Lamp arms make an underwater vehicle heavy at its front corners. A buoyant block between the two brackets of each corner has to lift part of that weight.

- Lift at least 0.4 kg in fresh water.
- The brackets' flat faces are 162 mm apart, and the block fills that height.
- An M8 rod runs upright from bracket to bracket. It is the datum, with x outboard and y aft.
- A 25 mm post stands at (−54, −39) mm. From it a 25 mm rail runs aft, also at x = −54, with its axis 33 mm below the upper bracket's face.
- Pivot hardware of 20 mm diameter is at (46, 42), and a 6 mm cable at (−23, −60). Touch none of them.
- 500 m depth, 5 MPa; knocks from walls.
- Two per vehicle, 20 a year.

At 5 MPa the block must not crush, so I take closed-cell PVC foam of 350 kg/m³, which holds to 9 MPa, and paint it.

A 60 × 74 mm section, 162 mm high, gives 0.68 litres after rounding: 0.68 × (1.00 − 0.35) = 0.44 kg of lift. I shift the section 6 mm inboard and 5 mm forward of the rod. That uses the free space beside the post, still leaves almost 7 mm to it and 5.5 mm to the rail, and keeps the aft outer corner away from the pivot.

The rod passes through a 9 mm hole. Upright corners have 12 mm radius and both ends are rounded by 10 mm, since sharp foam edges chip and shed paint. The block is milled half from each end, so the cutter need reach only 81 mm.

CAD program (CadQuery, mm):

```python
"""Arm float."""

import cadquery as cq

CLEAR = {3: 3.4, 4: 4.5, 5: 5.5, 6: 6.6, 8: 9}
BRACKET_T, BRACKET_Z = 16, (417, 239)
BOOM_FLOAT, BOOM_FLOAT_OFF, BOOM_FLOAT_R, BOOM_FLOAT_EDGE = (60, 74), (-6, -5), 12, 10
BOOM_FLOAT_H = BRACKET_Z[0] - BRACKET_Z[1] - BRACKET_T

block = (
    cq.Workplane("XY", origin=(*BOOM_FLOAT_OFF, 0))
    .box(*BOOM_FLOAT, BOOM_FLOAT_H)
    .edges("|Z")
    .fillet(BOOM_FLOAT_R)
    .faces("<Z or >Z")
    .edges()
    .fillet(BOOM_FLOAT_EDGE)
    .faces(">Z")
    .workplane(origin=(0, 0, 0))
    .hole(CLEAR[8])
)

result = block
```
